In a pump spindle that turns at 48,000 rpm in vacuum, a brittle ring magnet, 22 mm outside, 15 mm bore and 25 mm long, kept in compression by a titanium sleeve 24 mm across, has to be held on the shaft without bearing the load of the shaft nut. Measured down from a shoulder, 14.8 mm across with a 0.5 mm chamfer, on the 17-4PH shaft, the magnet lies from 12 to 37 mm, and at 50 mm comes an 18 mm shim, through which the nut pushes toward the shoulder; the shaft is 12.52 mm across for the first 10 mm and 12.49 mm below. Fixed parts leave a 26 mm bore, narrowing to 23 mm from 48 mm down, the magnet and its mount must come off the shaft when a bearing is changed, and 1,500 spindles are built a year.

The nut's force needs a path past the magnet, so the carrier is a steel tube 50 mm long, from shim to shoulder, with the magnet bonded round it.

- **Bore:** 12.5 mm throughout. It is 0.02 mm tight on the top 10 mm of the shaft and slides on the rest, so pressing on and pulling off are short.
- **Head:** 20 mm across and 12 mm long, it surrounds the tight length with a 3.75 mm wall. The press fit therefore does not stretch the thin tube under the brittle magnet. Its underside also sets the magnet's height.
- **Tube:** 14.96 mm outside leaves 0.02 mm a side for the adhesive, and a wall of 1.23 mm. At the chamfered lower end 45 mm² remain, so each kilonewton from the nut gives 1,000 / 45 = 22 MPa. The shoulder's flat, from 12.52 to 13.8 mm across, bears on only 26 mm², which makes 1,000 / 26 = 38 MPa there.
- **Material:** 17-4PH carries that easily in a thin wall and expands with the shaft, so the fit stays the same when warm. It is turned from bar.

The part in CadQuery (millimetres):

```python
"""Magnet carrier. Takes the nut's load past the magnet, and comes off with it when the upper bearing is changed. z = 0 is its lower end, on the shim; the shoulder is at z = 50."""

import cadquery as cq

PLAY = 0.02
LEAD = 0.5  # lead-in chamfers
LOWER_BEARING = (12, 28, 8)
LOWER_Z = 47.5
SHIM_T = 0.5
CARRIER_R = 7.5
CARRIER_BORE_R = 6.25
CARRIER_HEAD_R = 10
CARRIER_HEAD_H = 12
CORE_Z = 69
CORE_H = 25
SHIM_Z = LOWER_Z + LOWER_BEARING[2]
CARRIER_Z = SHIM_Z + SHIM_T
CARRIER_H = CORE_Z + CORE_H + CARRIER_HEAD_H - CARRIER_Z

CARRIER_OUTSIDE = [
    (CARRIER_R - 0.2, 0),
    (CARRIER_R - PLAY, LEAD),
    (CARRIER_R - PLAY, CARRIER_H - CARRIER_HEAD_H),
    (CARRIER_HEAD_R, CARRIER_H - CARRIER_HEAD_H),
]

carrier = (
    cq.Workplane("XZ")
    .polyline([(CARRIER_BORE_R, 0), *CARRIER_OUTSIDE, (CARRIER_HEAD_R, CARRIER_H), (CARRIER_BORE_R, CARRIER_H)])
    .close()
    .revolve(360, (0, 0, 0), (0, 1, 0))
)

result = carrier
```
